Two of these pegs carry the front end of a server rail in the holes of a rack post, and also receive the M4 thumbscrews of the server's ears. Each is fixed in a 3.6 mm hole in a 1.8 mm steel flange and passes through a post 2 to 3 mm thick, whose holes may be 9.5 mm square or 7.1 mm round; the ear must seat 13 mm in front of the flange, and at proof load each peg takes 263 N across its axis. They work in dry rooms, and 400,000 are needed a year.

One peg has to fit two holes. A step of 9.2 mm diameter, 1.8 long, fills the square hole, and a cone at 30° to the axis runs down to a 6.8 mm tip that enters the round one. In a round hole the post stops on the cone, 3.6 mm from the flange.

That is the worst case for the root. Taking the load at the middle of a 3 mm post, 263 × 5.1 / 4.6 = 292 N pulls on the 3.5 mm tail as the step's edge levers on the flange: 30 MPa. Cold-heading steel C10C is ample, and its soft tail can be upset behind the flange into a 5 mm head. Heading makes steps without waste at 400,000 a year.

The peg is 13 mm long, so its end is the ear's seat. The lead-in therefore takes only 0.4 mm a side, which gives an end 6 mm across and, inside its rounded edge, a rim of 0.5 mm for an ear with the usual 4.5 mm hole for M4. A lead-in of 0.9 mm would leave the end flat only to 4.7 mm diameter, and the ear would bear on a rim 0.1 mm wide. With the shorter one the peg still starts into a 7.1 mm hole with 0.55 mm to spare all round. It is drilled 3.3 mm, 9.5 deep, and tapped M4 for 8 mm, which leaves the root solid.

The model, in FreeCAD:

```python
"""Front peg."""

from math import radians, sin, tan

import FreeCAD as App
import Part
from FreeCAD import Vector

BRACKET_T = 1.8
PEG_STEP, PEG_STEP_LENGTH, PEG_CONE, PEG_TIP = 9.2, 1.8, 30, 6.8  # for 9.5 square and 7.1 round holes, EIA-310
NOSE = 12.5  # reach, from the flange, of the rail's hook that latches on the post between the two pegs
FRONT_PEG_LENGTH = NOSE + 0.5  # the server's ear seats on the front pegs, clear of that hook
EAR_SCREW, EAR_THREAD, EAR_DRILL, EAR_HOLE = 4, 8, 3.3, 9.5  # M4 in each front peg
PEG_TAIL, PEG_HEAD = 3.5, 5


def outline(corners):
    """A polygon with round corners; a corner's third number is its own radius."""
    points = [Vector(c[0], 0, c[1]) for c in corners]
    edges = []
    last = points[0]
    for i in range(1, len(corners)):
        point = points[i]
        if len(corners[i]) == 3:
            radius = corners[i][2]
            back = (points[i - 1] - point).normalize()
            ahead = (points[(i + 1) % len(points)] - point).normalize()
            half = back.getAngle(ahead) / 2
            start = point + back * (radius / tan(half))
            middle = point + (back + ahead).normalize() * (radius / sin(half) - radius)
            end = point + ahead * (radius / tan(half))
            edges.append(Part.LineSegment(last, start).toShape())
            edges.append(Part.Arc(start, middle, end).toShape())
            last = end
        else:
            edges.append(Part.LineSegment(last, point).toShape())
            last = point
    edges.append(Part.LineSegment(last, points[0]).toShape())
    return Part.Face(Part.Wire(edges))


def turned(profile):
    """A round piece about z from its (radius, z) corners."""
    return outline(profile).revolve(Vector(0, 0, 0), Vector(0, 0, 1), 360)


def tail(d, head, high, grip):
    """Corners of an upset rivet tail below z = 0."""
    return [(0, -grip - high), (head / 2, -grip - high, 0.3), (head / 2, -grip), (d / 2, -grip), (d / 2, 0)]


def make_peg(length):
    step, tip = PEG_STEP / 2, PEG_TIP / 2
    cone = PEG_STEP_LENGTH + (step - tip) / tan(radians(PEG_CONE))  # it lifts the peg into the middle of a square hole
    return turned(tail(PEG_TAIL, PEG_HEAD, 0.7, BRACKET_T) + [
        (step, 0, 0.2), (step, PEG_STEP_LENGTH, 0.4), (tip, cone, 0.4), (tip, length - 1.5, 0.5), (tip - 0.4, length, 0.3), (0, length)])  # a short lead-in leaves the ear its seat


hole, floor = EAR_DRILL / 2, FRONT_PEG_LENGTH - EAR_HOLE
drill = turned([(0, floor - 0.6 * hole), (hole, floor), (hole, FRONT_PEG_LENGTH), (0, FRONT_PEG_LENGTH)])
thread = Part.makeCylinder(EAR_SCREW / 2, EAR_THREAD, Vector(0, 0, FRONT_PEG_LENGTH - EAR_THREAD))

result = make_peg(FRONT_PEG_LENGTH).cut(drill).cut(thread)
Part.show(result)
```
